The lower leg of a walking robot turns on two ball bearings, 10 x 19 x 5 mm, and needs a fixed shaft through them. Measured outward from the floor of a 10.04 mm bore in the upper leg, that bore is 3.5 mm deep with an M4 screw coming through its floor, the bearings fill z = 3.5 to 8.5 and 17.5 to 22.5, and a steel strap with a 13 mm hole lies at z = 23.2 to 25.2. The drive loads the bearings with about 1.2 kN together, in dry indoor use, and the outer bearing must not be clamped. 20,000 a year are called for.

A bore only 3.5 mm deep can't hold a loaded shaft by itself, so the strap must carry the other end. Then each bearing's 600 N acts about 4.2 mm from a support: 600 x 4.2 / 98 = 26 MPa in a 10 mm shaft.

I turn it from 303 stainless steel, which cuts freely and doesn't rust. The journal is 9.99 mm, a sliding fit in bearings and bore, with a 0.4 mm chamfer to lead it in.

At z = 22.7 a collar begins, 12.96 mm across and 2.5 mm thick. It fits the strap's hole, ends flush with the strap's outer face, and keeps the bearings on with 0.2 mm of end play. The inner end is tapped M4, 9 mm deep, for the screw that draws the axle home.

The part in CadQuery (millimetres):

```python
"""Knee axle. Tapped M4 at z = 0; its collar holds the bearings and sits in the strap."""

import cadquery as cq

LEG_Z = 87
BEARING = (10, 19, 5)  # 6800
AXLE_Z, AXLE_HEAD, END_PLAY = 74, (13, 2.5), 0.2
FORK_W = 19

AXLE_L = LEG_Z + FORK_W / 2 + END_PLAY - AXLE_Z

axle = (
    cq.Workplane("XY")
    .circle((BEARING[0] - 0.01) / 2)
    .extrude(AXLE_L)
    .faces(">Z")
    .workplane()
    .circle((AXLE_HEAD[0] - 0.04) / 2)
    .extrude(AXLE_HEAD[1])
    .faces("<Z")
    .edges()
    .chamfer(0.4)
    .faces("<Z")
    .workplane()
    .cboreHole(3.3, 4, 9, depth=12)
)

result = axle
```
